Moving table of a linear positioning stage: fixtures bolt on top, motor coils and read head hang below. Millimetres from the middle of the plane of the guide blocks' tops, x along travel.
- Four blocks, 57 × 34, centred on (±59, ±50.5); M4 on 26 × 26.
- Fixtures: M6, 25 mm grid.
- Fixed magnet track: y −24 to 19, up to z 1; no fixture screw may reach it.
- Coil bar under z 0, y 20 to 30.5; M3 at y 23, x −40, −15, 10, 35. The coils' two cables, 2.6 and 2.3 mm, leave at the +y edge.
- Read-head bracket: M3 at (±10, −37.5), set 0.4 each way. Its 2.6 mm cable leaves over the track, at the +y edge.
- Chain bracket: tongue x ±21, from y 60, top z 4.5; M3 at (±17, 65). Its body starts at y 70.7, with a 3.5 mm fillet in the corner between tongue and body at x 21.
- End parts come to x ±108 in a crash.
- Load: 200 N up to 150 mm off centre; 250 a year, dry rooms.

One plate can join the four blocks and carry everything else. I mill it from 6061-T6 and anodise it black. At 178 × 141 mm it covers all four blocks.

It is 10.5 mm thick, but the track rises 1 mm above the block tops. A relief 1.6 mm deep clears it by 0.6 mm and leaves 8.9 mm of plate. Between the rails that sags 200 × 101³ / (48 × 69 000 × 178 × 8.9³ / 12) = 0.006 mm, so the gap stays open.

There are 29 M6 holes, on the 25 mm grid and its half steps. The seven over the track are blind with 6.4 mm of thread, so no screw can reach the magnets.

Block, coil-bar and read-head screws go in from above, with their heads in counterbores to keep the top free. The read-head holes are 3.8 mm for M3, which gives the 0.4 mm of setting each way. A groove 3.5 mm wide takes the encoder cable over the track into a 16 mm duct, which opens at the bracket.

The model, in CadQuery:

```python
"""Carriage. The plane of the guide blocks' tops is at z 37.5."""

import cadquery as cq

PITCH = {2: 0.4, 3: 0.5, 4: 0.7, 6: 1}
CLEAR = {2: 2.4, 3: 3.4, 4: 4.5, 6: 6.6}
CBORE = {3: (6.5, 3.3), 4: (8, 4.3), 6: (11, 7)}  # diameter, depth
RUN_OUT = 1.6  # pitches of flat-bottomed hole under a thread that ends near a face
WIDTH = 141
EDGE, BREAK = 0.4, 0.3  # chamfers along the carriage's top, and on the other edges that a hand meets
RAIL_Y = 50.5
BLOCK_H = 24
BLOCK_X = 59
BLOCK_GRID = 26
BLOCKS = [(sx * BLOCK_X, sy * RAIL_Y) for sy in (-1, 1) for sx in (-1, 1)]
FLOOR_Z = 12.5
SEAT_Z = 13.5
TRACK_H = 26
TRACK_BACK = -24
TRACK_FRONT = 19
TRACK_TOP = FLOOR_Z + TRACK_H
BAR_Y0 = TRACK_FRONT + 1
CARRIAGE_L, CARRIAGE_Z, TOP_Z, END_BEVEL = 178, SEAT_Z + BLOCK_H, 48, 1.5
GRID = 12.5  # load holes: M6 on the 25 mm optical grid and its half steps
LOAD_HOLES = sorted({(sx * i * GRID, sy * j * GRID) for sx in (-1, 1) for sy in (-1, 1)
                     for i, j in [(0, 0), (1, 1), (2, 2), (3, 3), (4, 4), (1, 4), (2, 4), (6, 4)]})
BLOCK_SCREWS = [(x + i * BLOCK_GRID / 2, y + j * BLOCK_GRID / 2) for x, y in BLOCKS for i in (-1, 1) for j in (-1, 1)]
BAR_SCREWS = [(25 * k - 40, 23) for k in range(4)]
HEAD_BRACKET_Y = -37.5
HEAD_BRACKET_SCREWS = [(-10, HEAD_BRACKET_Y), (10, HEAD_BRACKET_Y)]
HEAD_SETTING_HOLE = 3.8  # the read head is set by 0.4 each way, against a feeler strip slid along the fitted scale
WING_SCREWS, WING_SINK = [(-17, 65), (17, 65)], 4
RELIEF_Y0, RELIEF_Z = TRACK_BACK - 2, TRACK_TOP + 0.6
BLIND_HOLES = [(x, y) for x, y in LOAD_HOLES if RELIEF_Y0 < y < BAR_Y0]  # no screw can reach the magnet track
BLIND_THREAD = 6.4
THROUGH_HOLES = [hole for hole in LOAD_HOLES if hole not in BLIND_HOLES]
DUCT_W, DUCT_Y, DUCT_Z = 16, 30, 44.5  # cable duct under the carriage
GROOVE_X, GROOVE_W, GROOVE_Y = -GRID / 2, 3.5, -32.5  # for the read head's cable
CABLE_D = 2.6  # PTFE cores, a served screen and a thin PUR jacket: the chain bends it on 7.8 diameters
CLIP_W, CLIP_T, CLIP_REACH, CLIP_Z, CLIP_THREAD = 5, 0.5, 5, 42.8, 3.6  # P-clips keep that cable off the magnet track
CLIP_SCREWS, CLIP_R = [(GROOVE_X + CLIP_REACH, s * GRID) for s in (1, -1)], CABLE_D / 2 + CLIP_T
FIT = 0.2  # room round the chain bracket's tongue and the cable clips
POCKET_R = 3.5
WING_X0 = -21
TONGUE_Y, TONGUE_Z = 60, 42


def block(x0, x1, y0, y1, z0, z1):
    return cq.Workplane("XY", origin=(x0, y0, z0)).box(x1 - x0, y1 - y0, z1 - z0, centered=False)


def tongue_recess():
    x0, x1 = WING_X0 - FIT, POCKET_R + FIT - WING_X0
    recess = block(x0, x1, TONGUE_Y - FIT, WIDTH / 2 + 7, CARRIAGE_Z, TONGUE_Z)
    return recess.edges("|Z and <Y").fillet(POCKET_R)


def duct():
    x = DUCT_W / 2
    return block(-x, x, DUCT_Y, WIDTH / 2 + 7, CARRIAGE_Z, DUCT_Z).edges("|Z and <Y").fillet(POCKET_R)


def wire_groove():
    x0, x1 = GROOVE_X - GROOVE_W / 2, GROOVE_X + GROOVE_W / 2
    return block(x0, x1, GROOVE_Y, DUCT_Y + 6, CARRIAGE_Z, DUCT_Z).edges("|Z and <Y").fillet(1.6)


def clip_pocket(x, y):
    x0, x1, half = GROOVE_X - CLIP_R - FIT, x + CLIP_W / 2 + FIT, CLIP_W / 2 + 1
    return block(x0, x1, y - half, y + half, CARRIAGE_Z, CLIP_Z).edges("|Z").fillet(1.6)


def clip_holes(d, depth):
    return cq.Workplane("XY", origin=(0, 0, CLIP_Z)).pushPoints(CLIP_SCREWS).circle(d / 2).extrude(depth)


x, y = CARRIAGE_L / 2, WIDTH / 2
top_bevels = (
    cq.Workplane("YZ")
    .pushPoints([(-y, TOP_Z), (y, TOP_Z)])
    .polygon(4, 2 * EDGE)
    .extrude(CARRIAGE_L, both=True)
)

carriage = (
    block(-x, x, -y, y, CARRIAGE_Z, TOP_Z)
    .edges("|Y and >Z").chamfer(END_BEVEL)
    .faces("<Z").edges().chamfer(BREAK)
    .cut(top_bevels)
    .cut(block(-x, x, RELIEF_Y0, BAR_Y0, CARRIAGE_Z, RELIEF_Z))
    .cut(tongue_recess())
    .cut(duct())
    .cut(wire_groove())
)
for screw in CLIP_SCREWS:
    carriage = carriage.cut(clip_pocket(*screw))
carriage = (
    carriage
    .cut(clip_holes(2, CLIP_THREAD))
    .cut(clip_holes(2 - PITCH[2], CLIP_THREAD + RUN_OUT * PITCH[2]))
)

result = (
    carriage.copyWorkplane(cq.Workplane("XY", origin=(0, 0, TOP_Z)))
    .pushPoints(THROUGH_HOLES).hole(6)
    .pushPoints(BLIND_HOLES).hole(6, BLIND_THREAD)
    .pushPoints(BLIND_HOLES).hole(6 - PITCH[6], BLIND_THREAD + RUN_OUT * PITCH[6])
    .pushPoints(BLOCK_SCREWS).cboreHole(CLEAR[4], *CBORE[4])
    .pushPoints(BAR_SCREWS).cboreHole(CLEAR[3], *CBORE[3])
    .pushPoints(HEAD_BRACKET_SCREWS).cboreHole(HEAD_SETTING_HOLE, *CBORE[3])
    .pushPoints(WING_SCREWS).cboreHole(CLEAR[3], CBORE[3][0], WING_SINK)
)
```
